Design the slide that holds a spraying drone's 9.4 kg battery. The pack goes in from the tail, by hand, many times a day.

Datum: the frame plate's top face, on the craft's centreline; y runs aft.

- Pack: 176 mm wide, from y = 28 to 304. Each side has a groove 9 mm deep and 3 mm high, whose upper face must sit at z = 20.
- M4 nuts in the plate: (±79, 44) and (±74, 252). They must be reachable with a driver from above.
- The plate has a hatch, open from x = -70 to 70 and from y = -82 to 122, and it ends at y = 296.
- M5 screw heads, 9.5 mm across, stand on the plate at (±71, 173) and (±92, 40), and M3 heads, 5.7 mm across and 1.65 mm high, at (±28, 282).
- A fixed plug ahead of the pack takes two M4 screws at (±36, 15).
- A 6 mm ball lock pin drops through the pack's lug at (64, 316) and must catch underneath.
- Load: 330 N down, in a full-thrust climb with the spray tank empty.
- Spray mist; 100 a year.

The pack's grooves invite a rail on each side, so I fold both from the floor: one piece of 1.5 mm 5052-H32, which takes tight bends. The lips are bent first, then the sides.

The sides stand 0.5 mm off the pack and are 20 mm high, so the pack hangs on the lips. These turn in 10 mm and enter the grooves by 8. With 165 N on a lip over 252 mm of pack, the bending is about 15 MPa.

The sides start at y = 52, which leaves the front screws open and clears the frame's forward screw heads. The rear pair stands just inside the lips' edges, where a driver still passes. Two 13 mm holes clear the frame's rear screw heads. The plug's screws get pressed-in nuts, which hang in the plate's hatch, and the lock pin a 6.1 mm hole in the floor, behind the plate's end. A 122 × 262 mm window clears the M3 heads, which would hold the floor off the plate, and takes out about 130 g.

The model, in CadQuery:

```python
"""Battery tray."""

import math
import cadquery as cq

CLEAR = {3: 3.4, 4: 4.5, 5: 5.5, 6: 6.6, 8: 9}  # clearance holes, by thread
ARM_ANGLE = {"Front": 50, "Middle": 95, "Rear": 141}  # from the nose
ARM_ROOT_Y = {"Front": -25, "Middle": 0, "Rear": 35}  # where each arm's line crosses the keel
SOCKET_R = {"Front": 190, "Middle": 165, "Rear": 222}  # to each socket's outer bolts
ARMS = [("Front", 1), ("Middle", 1), ("Rear", 1), ("Rear", -1), ("Middle", -1), ("Front", -1)]  # anticlockwise from above
SOCKET_BOLTS = [(x, y) for x in (-70, 0) for y in (-32, 32)]
WINDOW_CORNER = 10
CLINCH = {3: (4.2, 6.3, 1.5), 4: (5.4, 7.9, 2), 5: (6.4, 8.7, 2)}  # shank, body, height
BATTERY = (176, 276, 106)
BATTERY_Y = 166
BATTERY_PLUG = (56, 26, 34)
PLUG_SCREW_X = 36
TRAY_T, TRAY_H, TRAY_LIP, TRAY_GAP, TRAY_NOSE_W, TRAY_BOLT_HOLE = 1.5, 20, 10, 0.5, 170, 13  # the pack hangs by its grooves on the lips
TRAY_FROM, TRAY_SIDES_FROM, TRAY_TO, TRAY_WINDOWS = -2, 52, 328, [(0, 167, 122, 262)]
TRAY_SCREWS = [(side * x, y) for side in (-1, 1) for x, y in ((79, 44), (74, 252))]  # a driver reaches each past the lips
LOCK_AT = (64, 316)
LOCK_HOLE = 6.1


def polar(r, angle):
    return r * math.cos(math.radians(angle)), r * math.sin(math.radians(angle))


def frame_bolt(kind, side, x, y):
    """x runs out along the arm from the socket's outer bolts."""
    ux, uy = polar(1, side * ARM_ANGLE[kind] - 90)
    r = SOCKET_R[kind] + x
    return r * ux - y * uy, ARM_ROOT_Y[kind] + r * uy + y * ux


FRAME_BOLTS = [frame_bolt(kind, side, *bolt) for kind, side in ARMS for bolt in SOCKET_BOLTS]

TRAY_HALF, TRAY_SIDE_L = BATTERY[0] / 2 + TRAY_GAP - TRAY_T, TRAY_TO - TRAY_SIDES_FROM  # the floor ends where the bends start
TRAY_W = 2 * (TRAY_HALF + 2 * TRAY_T)
PLUG_Y = BATTERY_Y - BATTERY[1] / 2
PLUG_SCREWS = [(x, PLUG_Y - BATTERY_PLUG[1] / 2) for x in (-PLUG_SCREW_X, PLUG_SCREW_X)]
TRAY_HOLES = {
    CLEAR[4]: TRAY_SCREWS,
    CLINCH[4][0]: PLUG_SCREWS,
    LOCK_HOLE: [LOCK_AT],
    TRAY_BOLT_HOLE: [(x, y) for x, y in FRAME_BOLTS if abs(x) < TRAY_HALF and y > 0],
}

# floor, sides and lips, bent round the pack
sides = cq.Workplane("XY", origin=(0, TRAY_TO - TRAY_SIDE_L / 2, 0))
inside = (
    sides.workplane(offset=TRAY_T)
    .box(TRAY_W - 2 * TRAY_T, TRAY_SIDE_L, TRAY_H - 2 * TRAY_T, centered=(True, True, False))
    .edges("|Y")
    .fillet(TRAY_T)
)
mouth = sides.workplane(offset=TRAY_H / 2).box(
    TRAY_W - 2 * TRAY_LIP, TRAY_SIDE_L, TRAY_H, centered=(True, True, False)
)
tray = (
    sides.box(TRAY_W, TRAY_SIDE_L, TRAY_H, centered=(True, True, False))
    .edges("|Y")
    .fillet(2 * TRAY_T)
    .cut(inside)
    .cut(mouth)
)

# nose
nose = (
    cq.Workplane("XY", origin=(0, TRAY_FROM, 0))
    .box(TRAY_NOSE_W, TRAY_TO - TRAY_FROM, TRAY_T, centered=(True, False, False))
    .edges("|Z and <Y")
    .fillet(WINDOW_CORNER)
)
tray = tray.union(nose)

# holes and windows in the floor
for d, places in TRAY_HOLES.items():
    tray = tray.cut(cq.Workplane("XY").pushPoints(places).circle(d / 2).extrude(TRAY_T))
for x, y, width, length in TRAY_WINDOWS:
    tray = tray.cut(
        cq.Workplane("XY", origin=(x, y, 0))
        .rect(width, length)
        .extrude(TRAY_T)
        .edges("|Z")
        .fillet(WINDOW_CORNER)
    )

result = tray
```
